Steel film frames slide rearward into a rack and need a positive stop on each side. Each frame is a 228 mm disc, 1.2 mm thick, with flats 106 mm from its centre at the sides and rear.

Coordinates in mm: x from the rack's centreline, y rearward from mid-length, z up from the table. The stop fastens to the tips of a comb of ribs at x 100; on the other side it sits at −100. Clearance holes for M3 screws come through the ribs at y 68, z 30.8 and 112.4, and the screws reach 4 past the tips. Frames lie from z 12.5 to 128.9. Seated, a frame's rear flat may reach y 109 at most.

With the rack standing on its rear, each stop takes 20 N rearward. The rims must not be nicked by repeated loading. Water and isopropanol are present. The yearly need is 2,000.

One straight post can stop all 25 frames. I saw it from 10 × 5 mm flat bar in 6063-T6 and anodise it.

It is 124 mm long and centred between its screws, so it spans z 9.6 to 133.6 and covers every frame. It stands 5 mm in from the rib tips, where the disc's round rim meets its front inner corner. I round that corner to 2 mm, since a sharp edge would mark and wear.

The corner's centre is then at x 97, y 65. The frame's centre stops at 65 − √(116² − 97²) = 1.4 mm, and its rear flat at y 107.4, inside the limit. Two posts touching a round rim also centre the frame.

The M3 threads go right through. The screw engages 4 mm, 1.3 diameters, and stays 1 mm short of the inner face. The holes are symmetrical end to end, so the same post, turned upside down, serves the other side.

CAD program (CadQuery, mm):

```python
"""Stop post, drawn about its own middle, which lies at x -97.5, y 68, z 71.6. At x 97.5 it stands upside down."""

import cadquery as cq

SLOTS, PITCH, FIRST_SHELF = 25, 4.8, 12.5  # FIRST_SHELF: from the base to the underside of the lowest frame
SLOT_W = 3
SLOT_Z = [FIRST_SHELF + SLOT_W / 2 + i * PITCH for i in range(SLOTS)]
POST_T = 5
POST_W = 10
POST_L = 124
POST_R = 2  # on the corner that the frames' rims meet
POST_SCREW_Z = (SLOT_Z[3] + PITCH / 2, SLOT_Z[-4] - PITCH / 2)  # through the fourth rib from each end
POST_Z = sum(POST_SCREW_Z) / 2

post = (
    cq.Workplane("XY")
    .box(POST_T, POST_W, POST_L)
    .edges("|Z and >X and <Y")
    .fillet(POST_R)
    .faces(">X")
    .workplane(origin=(0, 0, 0))
    .pushPoints([(0, z - POST_Z) for z in POST_SCREW_Z])
    .hole(3)  # M3
)

result = post
```
